The round lid of a drone closes by a 6 degree turn, which moves its edge 17 mm sideways. It must not turn back in flight. Design the sprung catch: it snaps in unaided as the lid shuts and opens with one finger at no more than 10 N.

It sits on the lid's outer skin, on two 3 mm blind rivets 9 mm apart across the slope. Take the midpoint between them as datum, with the skin's tangent plane as the seat. A fixed peg, 6 mm in diameter, stands out of the body below. Its axis crosses a point 27 mm down the slope and 2.3 mm behind the seat plane, and is tilted 24 degrees from the seat's normal. The peg's end is a sideways ramp whose high side reaches 2 mm beyond that point.

It lives outdoors, in rain. One per aircraft, 150 a year.

One leaf can be spring, catch and finger tab together. I cut it from 0.46 mm stainless spring strip, 20 mm wide, and bend it twice; stainless suits the rain.

From the rivets it runs 21 mm flat, then 13 mm bent inward by 23 degrees, so this leg meets the peg within a degree of square. A 7.2 mm hole in its middle drops over the 6 mm peg with 0.6 mm to spare all round. The last 6 mm turn outward as the tab.

As the lid turns, the leaf's edge climbs the peg's ramp. To clear the high side the leaf must lift 2.3 mm. Treated as a cantilever of 20 x 0.46 mm section, that takes about 8 N at the tab. At the rivet holes, where 13.8 mm of width remains, the stress is about 700 MPa, which spring-temper strip bears. The four outer corners are rounded to 3 mm for fingers.

The model, in OpenSCAD:

```openscad
// Lid latch. A leaf across the seam. As the lid turns shut it rides up the keeper and drops over it; a finger lifts its tab to open.

$fn = 96;

RIVET_HOLE = 3.1;
LATCH_W = 20;
LATCH_T = 0.46;
LATCH_BEND = 2;
LATCH_CORNER = 3;
LATCH_HEAD = 6;
LATCH_RIVET_Y = 4.5;
LATCH_EYE_D = 7.2;
LATCH_LEGS = [[21, 0], [13, -23], [6, 22]];  // from the rivets to the finger tab: length, and angle from the lid's skin

eps = 0.01;
bend_steps = 16;

function polar(radius, angle) = radius * [cos(angle), sin(angle)];

LATCH_RIVETS = [for (side = [-1, 1]) [0, side * LATCH_RIVET_Y]];

start = [0, LATCH_T / 2];
knee = start + polar(LATCH_LEGS[0][0], LATCH_LEGS[0][1]);
heel = knee + polar(LATCH_LEGS[1][0], LATCH_LEGS[1][1]);
tip = heel + polar(LATCH_LEGS[2][0], LATCH_LEGS[2][1]);
head = start - [LATCH_HEAD, 0];
eye = (knee + heel) / 2;

// Arc round a corner of the path, shifted to the left of it by shift
function bend(corner, from, to, shift) =
    let (
        r = LATCH_BEND + LATCH_T / 2,
        turn = sign(to - from),
        centre = corner - polar(r * tan(abs(to - from) / 2), from) + polar(r, from + turn * 90)
    )
    [for (i = [0 : bend_steps])
        centre + polar(r - turn * shift, from + (to - from) * i / bend_steps - turn * 90)];

// One skin of the leaf, from head to tip
function skin(shift) = concat(
    [head + polar(shift, LATCH_LEGS[0][1] + 90)],
    bend(knee, LATCH_LEGS[0][1], LATCH_LEGS[1][1], shift),
    bend(heel, LATCH_LEGS[1][1], LATCH_LEGS[2][1], shift),
    [tip + polar(shift, LATCH_LEGS[2][1] + 90)]
);

function reversed(points) = [for (i = [len(points) - 1 : -1 : 0]) points[i]];

module leaf() {
    rotate([90, 0, 0])
        linear_extrude(LATCH_W, center = true)
            polygon(concat(skin(LATCH_T / 2), reversed(skin(-LATCH_T / 2))));
}

// Rounds both corners of an end that faces +x
module corner_cutter() {
    linear_extrude(LATCH_T + 2 * eps, center = true)
        for (side = [0, 1])
            mirror([0, side])
                translate([-LATCH_CORNER, LATCH_W / 2 - LATCH_CORNER])
                    difference() {
                        square(LATCH_CORNER + eps);
                        circle(LATCH_CORNER);
                    }
}

difference() {
    leaf();

    translate([head.x, 0, head.y])
        rotate([0, 0, 180])
            corner_cutter();
    translate([tip.x, 0, tip.y])
        rotate([0, -LATCH_LEGS[2][1], 0])
            corner_cutter();

    for (rivet = LATCH_RIVETS)
        translate([rivet.x, rivet.y, -eps])
            cylinder(h = LATCH_T + 2 * eps, d = RIVET_HOLE);

    translate([eye.x, 0, eye.y])
        rotate([0, -LATCH_LEGS[1][1], 0])
            cylinder(h = LATCH_T + 2 * eps, d = LATCH_EYE_D, center = true);
}
```
